Close the far end of a bonded carbon tube, 160 mm outside and 150 inside, so that a robot's wrist can be screwed to it. The wrist's flange is 10 mm thick, with a spigot 120 across and 5 long, and eighteen M6 × 20 screws and a 4 mm dowel on a 146 circle, the dowel midway between two screws. The mating face lies 15 mm beyond the tube's end, where a notch takes another 4 mm dowel, 3 mm in from that end and a quarter turn clockwise from the flange's, seen from the wrist. A cable passes inside, and so do the eight M6 screws that hold the wrist to its flange, with heads of 10 mm on a 101 circle. At this joint the bending is at most 580 N m. Yearly need: 40.

The screws come from the wrist's side, so this end can be solid where it takes their threads: a rim of 160 mm, 15 thick, with eighteen M6 threads 11.5 deep. The screws use 10 mm of that. The most loaded one sees 2 × 580 / (18 × 0.073) = 0.9 kN.

A bore of 120 mm, 6 deep, centres the wrist's spigot with 1 mm left under it, so the flat faces meet first. Behind it the bore narrows to 112 mm, which lets the inner screws' heads pass at 111, and then opens in a cone to 141, which lightens the sleeve and leaves no sharp step.

The sleeve is 149.8 mm across and 60 long, with 0.1 mm for glue all round. Its shear is about 0.55 MPa. I turn the piece from 6061 tube, ream the sleeve's dowel hole in a jig set by the flange's, so that tube and wrist line up, and anodise it.

The model, in build123d:

```python
"""Outer tube fitting.

z runs along the tube toward the wrist: the carbon tube ends at z = 285, and the mating face is at z = 300.
"""

import math
from dataclasses import dataclass
from build123d import *

LEAD = 0.5  # lead-in chamfer of pilots, seats and shaft ends
UP = (0, 0, 1)
UNDER = (0, -1, 0)


def polar(radius, angle, about=(0, 0)):
    return about[0] + radius * math.cos(math.radians(angle)), about[1] + radius * math.sin(math.radians(angle))


def bolt_circle(radius, count, start=0, about=(0, 0)):
    return [polar(radius, start + 360 * k / count, about) for k in range(count)]


def on(plane, points):
    """Points of a sketch in space; a number stands for the plane at that z."""
    plane = plane if isinstance(plane, Plane) else Plane.XY.offset(plane)
    return [tuple(plane.from_local_coords(p)) for p in points]


def broken(points):
    """A closed profile with each corner (r, z, chamfer) cut off."""
    out = []
    for k, p in enumerate(points):
        here = Vector(p[0], p[1])
        ends = [here + (Vector(*points[i % len(points)][:2]) - here).normalized() * p[2] for i in (k - 1, k + 1)] if len(p) > 2 else [here]
        out += [(v.X, v.Y) for v in ends]
    return out


def half_section(points):
    """The half section of a round piece about z, from its (r, z) corners."""
    return Face(Wire.make_polygon([(r, 0, z) for r, z in broken(points)]))


COARSE = {3: 0.5, 4: 0.7, 5: 0.8, 6: 1, 8: 1.25, 10: 1.5, 12: 1.75}
DRILL_POINT = 0.3  # height of a 118 degree point over its diameter


@dataclass(frozen=True)
class Holes:
    """Like holes in one face. They start at the points, and way points out of the metal."""
    points: list
    way: tuple
    d: float
    depth: float
    through: bool = False
    thread: float = 0
    pitch: float = 0
    thread_depth: float = 0
    reamed: bool = False
    counterbore: tuple = ()
    countersink: float = 0

    def seats(self, rise=0.0):
        """Where the heads of their screws bear."""
        sunk = self.counterbore[1] if self.counterbore else 0
        return [Plane(p, z_dir=self.way).offset(rise - sunk).location for p in self.points]

    def threads(self):
        return [{"male": False, "d": self.thread, "pitch": self.pitch, "from": list(p), "to": list(Vector(p) - Vector(self.way) * self.thread_depth)}
                for p in self.points if self.thread]


def tapped(points, way, size, depth, through=False, pitch=0, drilled=0):
    pitch = pitch or COARSE[size]
    core = round(size - pitch + 0.01, 1)
    return Holes(points, way, core, drilled or (depth if through else depth + math.ceil(3 * pitch)), through, size, pitch, depth)


def reamed(points, way, d, depth, through=False):
    return Holes(points, way, d, depth, through, reamed=True)


class Drilling(BasePartObject):
    """Hole feature: all the holes of the given groups, with drill point, thread (plain), counterbore or countersink."""

    def __init__(self, *groups):
        tools = []
        for g in groups:
            r, wall = g.d / 2, []
            if g.counterbore:
                wall += [(g.counterbore[0] / 2, 0), (g.counterbore[0] / 2, -g.counterbore[1])]
            top = wall[-1][1] if wall else 0
            if g.countersink:
                wall += [(g.countersink / 2, 0), (r, r - g.countersink / 2)]
            elif g.thread:
                wall += [(g.thread / 2, top), (g.thread / 2, -g.thread_depth), (r, -g.thread_depth)]
            else:
                wall += [(r, top)]
            wall += [(r, -g.depth), (0, -g.depth - (0 if g.through else DRILL_POINT * g.d))]
            hole = Solid.revolve(half_section([(0, 0), *dict.fromkeys(wall)]), 360, Axis.Z)
            tools += [Plane(p, z_dir=g.way).location * hole for p in g.points]
        super().__init__(Compound(tools), mode=Mode.SUBTRACT)


DOWEL = (4, 12)
TUBE_R, TUBE_PILOT_R, TUBE_PILOT = 80, 60, 5
TUBE_SCREWS = bolt_circle(73, 18, 90)  # the wrist flange's screws, which come from the wrist's side
TUBE_DOWEL_AT = [polar(73, 0)]  # clocks each screwed joint of the tube
TUBE_LENGTH = 300
CARBON_FROM, CARBON_TO, CARBON_WALL = 42, 285, 5
GLUE_LAP, GLUE_GAP = 60, 0.1
SLEEVE_DOWELS = (CARBON_FROM + 3, CARBON_TO - 3)
SLEEVE_R, SLEEVE_BORE_R = TUBE_R - CARBON_WALL - GLUE_GAP, 70.5
OUTER_FITTING = (
    [(SLEEVE_R, CARBON_TO - GLUE_LAP, 1), (SLEEVE_R, CARBON_TO), (TUBE_R, CARBON_TO), (TUBE_R, TUBE_LENGTH, LEAD)],
    [(SLEEVE_BORE_R, CARBON_TO - GLUE_LAP, 1), (SLEEVE_BORE_R, CARBON_TO - 14), (56, CARBON_TO), (56, TUBE_LENGTH - TUBE_PILOT - 1),
     (TUBE_PILOT_R, TUBE_LENGTH - TUBE_PILOT - 1), (TUBE_PILOT_R, TUBE_LENGTH, LEAD)])
SLEEVE_HOLES = [reamed([(0, -SLEEVE_R, z)], UNDER, DOWEL[0], 19, through=True) for z in SLEEVE_DOWELS]
OUTER_FITTING_HOLES = {"screws": tapped(on(TUBE_LENGTH, TUBE_SCREWS), UP, 6, 11.5, drilled=13.5), "dowel": reamed(on(TUBE_LENGTH, TUBE_DOWEL_AT), UP, DOWEL[0], 8)}
profile = OUTER_FITTING
holes = OUTER_FITTING_HOLES | {"sleeve": SLEEVE_HOLES[1]}

outside, inside = profile
with BuildPart() as piece:
    revolve(half_section(outside + (inside[::-1] or [(0, outside[-1][1]), (0, outside[0][1])])), Axis.Z)
    if holes:
        Drilling(*holes.values())

result = piece.part
```
